- A rocker carrying a drive wheel and a caster swings ±2.6° on this part, at one side of a carrier.
- Positions are measured outward from the carrier's centre line.
- The frame offers a welded block and sleeve from 170 to 207.5 mm, bored in one pass to suit.
- The rocker's hub is centred at 234 mm. It measures 52 mm over the flanges of its two lined bushes, which come in standard bores.
- Worst load: 3.7 kN upward at the hub's middle, plus 150 N m of tilting because the wheel stands further out.
- The rocker must come off outward for repair.
- Dusty floor level, no regular greasing.
- Yearly need: 4,000.

The pin is a cantilever. At the sleeve's end, 26.5 mm from the hub's middle, it bends with 3.7 kN × 26.5 mm + 150 N m = 248 N m. At 30 mm diameter that is 94 MPa; at 20 mm it would be 316 MPa.

Lined bushes run without grease but want a hard, smooth surface. Hardened shafting is sold ground to size, so it is only cut to 90.2 mm, faced, chamfered 1 mm and tapped. The same ground surface suits a press fit in the frame, so no step is turned.

The length puts the outer end 0.2 mm beyond the bush flange. A washer screwed there keeps the rocker on and still lets it swing. Each end has an M10 thread 24 mm deep. The inner one takes a screw and washer that draw the pin home.

The model, in CadQuery:

```python
"""Rocker pin. z = 0 is its inner end, 170 mm from the carrier's centre line, and z points outward."""

import math
import cadquery as cq


def rise(run, angle):
    return run * math.tan(math.radians(angle))


PITCH = {3: 0.5, 4: 0.7, 5: 0.8, 6: 1, 8: 1.25, 10: 1.5, 12: 1.75, 16: 2}
END_PLAY = 0.2
AXLE_D = 30
AXLE_END_TAP = 24
ROCKER_X = 234
ROCKER_BOSS = (52, 48)
AXLE_BUSH = (34, 16, 42, 2)  # lined flanged bush of ISO 3547: outside, length, flange and its thickness
PIVOT_END = ROCKER_X + ROCKER_BOSS[1] / 2 + AXLE_BUSH[3] + END_PLAY
WALL_X = 190
BLOCK_T = 20
BLOCK_X = WALL_X - BLOCK_T


def turned(*points):
    """A solid of revolution about z through (radius, z) points."""
    return cq.Workplane("XZ").polyline(points).close().revolve(360, (0, 0), (0, 1))


def drill_depth(d, length):
    return length + 3 * PITCH[d]


def tapped(d, length):
    """A blind tapped hole down from z = 0, with its deeper core hole and the drill's point."""
    core, deep = (d - PITCH[d]) / 2, drill_depth(d, length)
    return turned((0, 0), (d / 2, 0), (d / 2, -length), (core, -length), (core, -deep), (0, -deep - rise(core, 31)))


d = AXLE_D
length = PIVOT_END - BLOCK_X
thread = 10
deep = AXLE_END_TAP

hole = tapped(thread, deep)

result = (
    cq.Workplane("XY")
    .circle(d / 2)
    .extrude(length)
    .edges("%CIRCLE")
    .chamfer(1)
    .cut(hole.rotate((0, 0, 0), (1, 0, 0), 180))
    .cut(hole.translate((0, 0, length)))
)
```
